The rear of a small four-string instrument: body, neck and head. Three covers close its front.

- Datum: centre line; Y = 0 at the neck's foot; Z = 0 at the covers' seat.
- Body cover: waisted, 161 mm wide, Y = 1 to −238.
- Neck cover: 40.8 mm wide at Y = 0, 35 at Y = 181; its centre rib ends at Z = 0.
- Head cover: leans back 12° from Y = 181; 61 mm wide, 116 long. Its 18 mm lap needs support on the neck.
- Cover tongues: 1.2 x 1.2 mm, tapered 14° a side, 1.6 mm inside the edges.
- Tuners, 13 mm behind the head's seat: 5.8 mm posts 41 and 78 mm up, 15.1 and 15.8 off centre; 2.2 mm screws 9.5 below and 15.5 above each, parallel to the edge, into bosses of the head cover that end 10.6 mm behind its seat.
- Strings pull 140 N for years, 7 to 11 mm before Z = 0.
- 50,000 a year, cheap.

The lasting pull loads the neck most where it meets the body, so I put no joint there: body, heel, neck and head are one ABS injection moulding, open to the front. The outside has 2° of draft.

The body's back is 2.4 mm thick and the rims are 3.2 mm, wide enough for a groove 1.6 mm wide and 1.4 mm deep. The neck's back is 3.4 mm. A spine rises to Z = 0 under the cover's rib, and two more ribs support the head cover's lap. The heel is 36 mm deep, and two 0.9 mm gussets inside the body carry its pull into the back.

Holes in the head follow the mould's pull while the posts lean 12°, so they are opened to 7 mm for posts and 3.2 mm for screws. The mould is fed at the heel's cap; a 6 mm spot, 0.3 mm deep, remains where the stub is cut off.

The part in FreeCAD (millimetres):

```python
"""Shell."""

import FreeCAD as App
import Part
from FreeCAD import Vector
from math import cos, copysign, hypot, radians, sin, sqrt, tan

BODY_TOP, BODY_FLAT = 1, 21  # the straight edge at the neck: its place and half its length
BODY_ARCS = [(41, -103), (280, -7), (32, 58), (120, -28), (60, -91)]  # radius and sweep, from neck to tail
BODY_DEPTH, BACK_R, BACK_Y, BACK_EDGE = 51, 1300, -135, 10  # domed back
WALL, RIM, DRAFT = 2.4, 3.2, 2
GROOVE_W = 1.6
GROOVE_DEPTH = 1.4
LEAD_IN, RIB_DRAFT = 14, 0.6  # degrees a side, of tongues and grooves and of ribs
NECK_GROOVE, HEAD_GROOVE = (12, 178), (27, 104)
NUT_Y, NUT_HALF, HEEL_HALF = 181, 17.5, 20.4
NECK_DEPTH_NUT, NECK_DEPTH_HEEL, NECK_WALL, SPINE_T = 13.5, 18.5, 3.4, 1.2
NUT_RIB_SPACING = 13
NUT_RIB_T = 1.5
NUT_RIB_L = 60
ROUND_NUT, ROUND_HEEL = (15, 11), (18, 16)  # half axes of the neck's rounding
QUARTER = 0.552  # handle length of a Bezier curve that follows a quarter of an ellipse
HEEL_Y, HEEL_R, HEEL_CAP_R, HEEL_TOP, HEEL_DEPTH, HEEL_EDGE = 4, 16, 10, 8, 36, 4
GUSSET_SPACING, GUSSET_T, GUSSET_TOP = 16, 0.9, 6
MARK_Y, MARK_D, MARK_DEPTH = 6.5, 6, 0.3  # the spot on the heel where the sprue is cut off
HEAD_TILT, HEAD_DEPTH, HEAD_EDGE = 12, 13, 3.5
SHOULDER_HALF = 26.3
SHOULDER_Y = 25
HEAD_FLARE = 3
CROWN_Y, PEAK_Y, CROWN_R, PEAK_R, CORNER_R = 109, 116.5, 58, 4, 2.3
HEAD_END = PEAK_Y + 5
POSTS = [(15.1, 41), (15.8, 78)]  # on the head, right side
POST_HOLE = 7
PLATE_SCREWS = (-9.5, 15.5)
SCREW_HOLE = 3.2
HEAD = App.Placement(Vector(0, NUT_Y, 0), App.Rotation(Vector(1, 0, 0), -HEAD_TILT))


def neck_half(y):
    return HEEL_HALF + (NUT_HALF - HEEL_HALF) * y / NUT_Y


def head_half(y):
    return SHOULDER_HALF + (y - SHOULDER_Y) * tan(radians(HEAD_FLARE))


def tuner_place(side, row):
    """On the rear of the head, square to its edge."""
    x, y = POSTS[row]
    return HEAD * App.Placement(Vector(side * x, y, -HEAD_DEPTH), App.Rotation(Vector(0, 0, 1), -side * HEAD_FLARE))


TUNERS = [tuner_place(side, row) for side in (-1, 1) for row in (0, 1)]
TUNER_SCREWS = [place * App.Placement(Vector(0, y, 0), App.Rotation()) for place in TUNERS for y in PLATE_SCREWS]


def prism(points, run):
    """A polygon, extruded along run."""
    corners = [Vector(*point) for point in points]
    return Part.Face(Part.makePolygon(corners + corners[:1])).extrude(run)


def body_outline(inset=0, z=0):
    x, y, heading = BODY_FLAT, BODY_TOP - inset, 0
    right = [(x, y)]  # then the middle and the end of each arc
    for radius, sweep in BODY_ARCS:
        radius += inset if sweep > 0 else -inset
        turn = copysign(90, sweep)
        center_x = x + radius * cos(radians(heading + turn))
        center_y = y + radius * sin(radians(heading + turn))
        for part in (sweep / 2, sweep):
            angle = radians(heading - turn + part)
            x, y = center_x + radius * cos(angle), center_y + radius * sin(angle)
            right.append((x, y))
        heading += sweep
    tail_r = -x / sin(radians(heading))
    tail = (0, y - tail_r * cos(radians(heading)) - tail_r)
    path = right + [tail] + [(-px, py) for px, py in reversed(right)]

    path = [Vector(px, py, z) for px, py in path]
    edges = [Part.Arc(*arc).toShape() for arc in zip(path[0::2], path[1::2], path[2::2])]
    edges.append(Part.LineSegment(path[-1], path[0]).toShape())
    return Part.Wire(edges)


def body_block(inset, depth, angle):
    """The body's outline, hung from z = 0 with drafted sides."""
    bottom = body_outline(inset + depth * tan(radians(angle)), -depth)
    return Part.makeLoft([body_outline(inset), bottom], True, True)


def body_ridge(inset, width, height, angle=LEAD_IN):
    """A ridge that follows the body's outline."""
    return body_block(inset - width / 2, height, angle).cut(body_block(inset + width / 2, height, -angle))


def edge_ridges(half, start, end, width, height):
    """Two straight ridges along the middle of the rim of neck or head."""
    a, b = half(start) - RIM / 2, half(end) - RIM / 2
    run = Vector(b - a, end - start, 0)
    lead = height * tan(radians(LEAD_IN))
    top, tip = width / 2, width / 2 - lead * run.Length / run.y
    flanks = prism(
        [(a - top, start, 0), (a + top, start, 0), (a + tip, start, -height), (a - tip, start, -height)], run
    )
    ends = prism(
        [(0, start, 0), (0, end, 0), (0, end - lead, -height), (0, start + lead, -height)], Vector(100, 0, 0)
    )
    right = flanks.common(ends)
    return right.fuse(right.mirror(Vector(0, 0, 0), Vector(1, 0, 0)))


def rib(thickness, length, top, depth):
    """A rib that hangs from z = top and thickens toward its root."""
    growth = 2 * depth * tan(radians(RIB_DRAFT))
    root_x, root_y = (thickness + growth) / 2, (length + growth) / 2
    x, y = thickness / 2, length / 2
    wedge = Part.makeWedge(-root_x, 0, -root_y, -y, -x, root_x, depth, root_y, y, x)
    wedge.Placement = App.Placement(Vector(0, 0, top - depth), App.Rotation(Vector(1, 0, 0), 90))
    return wedge


def half_space(origin, normal):
    """All that lies beyond a plane."""
    far = 400
    block = Part.makeBox(2 * far, 2 * far, far, Vector(-far, -far, 0))
    block.Placement = App.Placement(Vector(*origin), App.Rotation(Vector(0, 0, 1), Vector(*normal)))
    return block


def crown(inset=0):
    """What is cut off the head to leave its peaked end."""
    half, drop = head_half(CROWN_Y) + 3, PEAK_Y - CROWN_Y
    chord = hypot(half, drop)
    rise = sqrt(CROWN_R**2 - chord**2 / 4)
    # centers of the right flank and of the rounded peak
    x = half / 2 + rise * drop / chord
    y = (PEAK_Y + CROWN_Y) / 2 - inset + rise * half / chord
    peak = y - sqrt((CROWN_R + PEAK_R) ** 2 - x**2)
    share = PEAK_R / (CROWN_R + PEAK_R)
    join_x, join_y = x * share, peak + (y - peak) * share

    def at(px, py):
        return Vector(px, py, -2 * HEAD_DEPTH)

    left, right = at(-half, CROWN_Y - inset), at(half, CROWN_Y - inset)
    far_left, far_right = at(-half, 2 * HEAD_END), at(half, 2 * HEAD_END)
    outline = [
        Part.Arc(left, at(-x, y - CROWN_R), at(-join_x, join_y)),
        Part.Arc(at(-join_x, join_y), at(0, peak + PEAK_R), at(join_x, join_y)),
        Part.Arc(at(join_x, join_y), at(x, y - CROWN_R), right),
        Part.LineSegment(right, far_right),
        Part.LineSegment(far_right, far_left),
        Part.LineSegment(far_left, left),
    ]
    wire = Part.Wire([curve.toShape() for curve in outline])
    block = Part.Face(wire).extrude(Vector(0, 0, 4 * HEAD_DEPTH))
    block.Placement = HEAD
    return block


def in_front():
    """All that lies in front of the shell's rim."""
    far = 300
    outline = [(-far, 0), (NUT_Y, 0), (NUT_Y + far, -far * tan(radians(HEAD_TILT))), (NUT_Y + far, far), (-far, far)]
    return prism([(-far, y, z) for y, z in outline], Vector(2 * far, 0, 0))


def neck_section(y, half, rim, depth, round_x, round_z):
    """Drafted sides, elliptic corners and a flat back; it reaches 1 past the rim."""
    slope, back = tan(radians(DRAFT)), rim - depth
    top, corner = (half + slope, rim + 1), (half - depth * slope, back)
    side, flat = (corner[0] + round_z * slope, back + round_z), (corner[0] - round_x, back)
    handles = [tuple(p + QUARTER * (c - p) for p, c in zip(end, corner)) for end in (side, flat)]
    rounding = [side, *handles, flat]

    right = [Vector(px, y, pz) for px, pz in rounding]
    left = [Vector(-px, y, pz) for px, pz in reversed(rounding)]
    top_left, top_right = Vector(-top[0], y, top[1]), Vector(top[0], y, top[1])
    right_curve, left_curve = Part.BezierCurve(), Part.BezierCurve()
    right_curve.setPoles(right)
    left_curve.setPoles(left)
    outline = [
        Part.LineSegment(top_left, top_right),
        Part.LineSegment(top_right, right[0]),
        right_curve,
        Part.LineSegment(right[-1], left[0]),
        left_curve,
        Part.LineSegment(left[-1], top_left),
    ]
    return Part.Wire([curve.toShape() for curve in outline])


def neck_form(side=0, back=0, neck=0):
    """Neck, heel and head as one form; with the walls of side, back and neck taken off, its hollow."""
    def on_head(y):
        rim = HEAD.multVec(Vector(0, y, 0))
        edge = max(HEAD_EDGE - back, 1)
        return rim.y, head_half(y) - side, rim.z, (HEAD_DEPTH - back) / cos(radians(HEAD_TILT)), edge, edge

    def on_end(edge):
        """Around the rear of the head's peaked end."""
        center = edge.CenterOfMass
        return (
            not isinstance(edge.Curve, Part.Line)
            and center.y > NUT_Y + CROWN_Y - 10
            and center.z < (NUT_Y - center.y) * tan(radians(HEAD_TILT))
        )

    def at_neck(edge):
        """Where the heel meets the neck."""
        return edge.CenterOfMass.y > 0 and edge.CenterOfMass.z > -NECK_DEPTH_HEEL

    start = BODY_TOP - RIM
    rows = [(start, neck_half(start) - side, 0, NECK_DEPTH_HEEL - neck, ROUND_HEEL[0] - side, ROUND_HEEL[1] - neck),
            (NUT_Y, NUT_HALF - side, 0, NECK_DEPTH_NUT - neck, ROUND_NUT[0] - side, ROUND_NUT[1] - neck),
            on_head(SHOULDER_Y), on_head(HEAD_END)]
    form = Part.makeLoft([neck_section(*row) for row in rows], True, True).cut(crown(side))
    if not side:
        form = form.makeFillet(CORNER_R, [edge for edge in form.Edges if on_end(edge)])

    cone = Part.makeCone(
        HEEL_CAP_R - back, HEEL_R - back, HEEL_DEPTH - HEEL_TOP - back, Vector(0, HEEL_Y, back - HEEL_DEPTH)
    )
    # the seam goes to the side that is cut off
    cone = cone.rotated(Vector(0, HEEL_Y, 0), Vector(0, 0, 1), -90)
    cap_edge = min(cone.Edges, key=lambda edge: edge.CenterOfMass.z)
    heel = cone.makeFillet(HEEL_EDGE - back, [cap_edge]).common(half_space((0, start + 0.2, 0), (0, 1, 0)))

    form = form.fuse(heel)
    cones = [face for face in form.Faces if isinstance(face.Surface, Part.Cone)]
    heel_side = min(cones, key=lambda face: face.CenterOfMass.y)
    return form.makeFillet(HEEL_EDGE, [edge for edge in heel_side.Edges if at_neck(edge)])


def body_form(side=0, back=0, angle=DRAFT):
    # poles along y, which keeps the seam off the back
    dome = Part.makeSphere(BACK_R - back, Vector(0, BACK_Y, BACK_R - BODY_DEPTH), Vector(0, 1, 0))
    form = body_block(side, BODY_DEPTH + 1, angle).common(dome)
    edges = [edge for face in form.Faces if isinstance(face.Surface, Part.Sphere) for edge in face.Edges]
    return form.makeFillet(BACK_EDGE - back, edges)


def neck_hollow():
    hollow = neck_form(RIM, WALL, NECK_WALL).common(
        half_space((0, BODY_TOP, 0), (0, 1, tan(radians(RIB_DRAFT))))
    )
    # spine, and two ribs under the head cover's lap
    hollow = hollow.cut(rib(SPINE_T, 3 * NUT_Y, 2, HEEL_DEPTH + 5).translated(Vector(0, NUT_Y, 0)))
    nut_rib = rib(NUT_RIB_T, NUT_RIB_L, 2, HEEL_DEPTH + 5)
    for x in (-NUT_RIB_SPACING / 2, NUT_RIB_SPACING / 2):
        hollow = hollow.cut(nut_rib.translated(Vector(x, NUT_Y, 0)))
    return hollow


def body_hollow():
    hollow = body_form(RIM, WALL, DRAFT / 2)
    # inside the body, gussets carry the heel's pull into the back
    gusset = rib(GUSSET_T, 3 * BODY_DEPTH, -GUSSET_TOP, BODY_DEPTH).common(
        half_space((0, -GUSSET_TOP, -GUSSET_TOP), (0, 1, -1))
    )
    for x in (-GUSSET_SPACING / 2, GUSSET_SPACING / 2):
        hollow = hollow.cut(gusset.translated(Vector(x, 0, 0)))
    return hollow


def shell_moulding():
    shell = neck_form().fuse(body_form()).cut(in_front()).removeSplitter()
    shell = shell.cut(body_hollow()).cut(neck_hollow())
    for places, d in ((TUNERS, POST_HOLE), (TUNER_SCREWS, SCREW_HOLE)):  # room for posts and screws, cored along the pull
        for place in places:
            base = place.multVec(Vector(0, 0, WALL / 2)) - Vector(0, 0, WALL)
            shell = shell.cut(Part.makeCone(d / 2, d / 2 + 0.1, 2 * WALL, base))
    head_ridges = edge_ridges(head_half, *HEAD_GROOVE, GROOVE_W, GROOVE_DEPTH)
    head_ridges.Placement = HEAD
    return (
        shell.cut(body_ridge(RIM / 2, GROOVE_W, GROOVE_DEPTH))
        .cut(edge_ridges(neck_half, *NECK_GROOVE, GROOVE_W, GROOVE_DEPTH))
        .cut(head_ridges)
    )


def make_shell():
    mark = Part.makeCylinder(MARK_D / 2, 2 * MARK_DEPTH, Vector(0, MARK_Y, -HEEL_DEPTH - MARK_DEPTH))
    return shell_moulding().cut(mark)


result = make_shell()
Part.show(result)
```
